In a small servo motor, each of nine winding slots needs insulation between the enamelled wire and the steel.

- Slot section: 6.1 mm wide at 15.1 mm from the motor axis and 12.0 mm wide at 23.2 mm, with straight sides and 0.8 mm corner radii.
- A 2.2 mm mouth opens the slot to the bore. The winding needle works through it.
- The steel stack is 18.5 mm long, within 0.3 mm. A 1 mm plastic cheek on each end has matching slots and must overlap the insulation.
- Copper space is short, so take as little of the slot as you can.
- Up to 57 V, coils up to about 120 °C; the winding is dipped in varnish afterwards.
- 90,000 a year.

At 57 V a thin film insulates well enough; what it has to survive is being pushed past steel edges and wound against. A polyester laminate of 0.25 mm, PET film between two layers of fleece, does that and folds hot into a stable shape. In class F it is good for 155 °C, so the margin over the coils is some 35 K.

The liner follows all four sides of the slot with 0.05 mm of play, so it slides in by hand or machine. It stays open at the bore by 2.4 mm, slightly more than the steel's mouth, so that no film edge hangs in the needle's way.

Its length is 20.5 mm: the stack plus both cheeks. The ends lie inside the cheeks' slots, so no bare steel edge shows at the joint where the wire turns. Cut flat on a steel-rule die and folded over a form, 90,000 a year need no mould.

CAD program (CadQuery, mm):

```python
"""Slot liner. Folded film that lines one slot, and reaches at both ends through the plastic cheek, flush with its outer face."""

from math import cos, radians, tan
import cadquery as cq

LAMINATION_T, LAMINATIONS = 0.5, 37  # each stack is gauged under the press, and a sheet more or less brings it within 0.3
STACK = LAMINATION_T * LAMINATIONS
TEETH, BORE_D, TOOTH_W = 9, 28, 4.6
SLOT_FRONT, SLOT_BACK, SLOT_CORNER, LINER_MOUTH = 15.1, 23.2, 0.8, 2.4
LINER_T = 0.25
LINER_PLAY = 0.05
CHEEK_T = 1
LINER_L = STACK + 2 * CHEEK_T


def slope(length, angle):
    return length * tan(radians(angle))


def slot_half_width(x, inset=0):
    """Of a winding slot, x from the axis, between two parallel-sided teeth."""
    return slope(x, 180 / TEETH) - (TOOTH_W / 2 + inset) / cos(radians(180 / TEETH))


def slot_prism(inset=0):
    """One winding slot about the x axis, as long as the liner."""
    side = [(x, slot_half_width(x, inset)) for x in (SLOT_BACK - inset, SLOT_FRONT + inset)]
    return (
        cq.Workplane("XY")
        .polyline(side + [(x, -y) for x, y in reversed(side)])
        .close()
        .extrude(LINER_L)
        .edges("|Z")
        .fillet(SLOT_CORNER - inset)
    )


mouth_x0, mouth_x1 = BORE_D / 2 - 1, SLOT_FRONT + 2
mouth = (
    cq.Workplane("XY")
    .center((mouth_x0 + mouth_x1) / 2, 0)
    .rect(mouth_x1 - mouth_x0, LINER_MOUTH)
    .extrude(LINER_L)
)

result = slot_prism(LINER_PLAY).cut(slot_prism(LINER_PLAY + LINER_T)).cut(mouth)
```
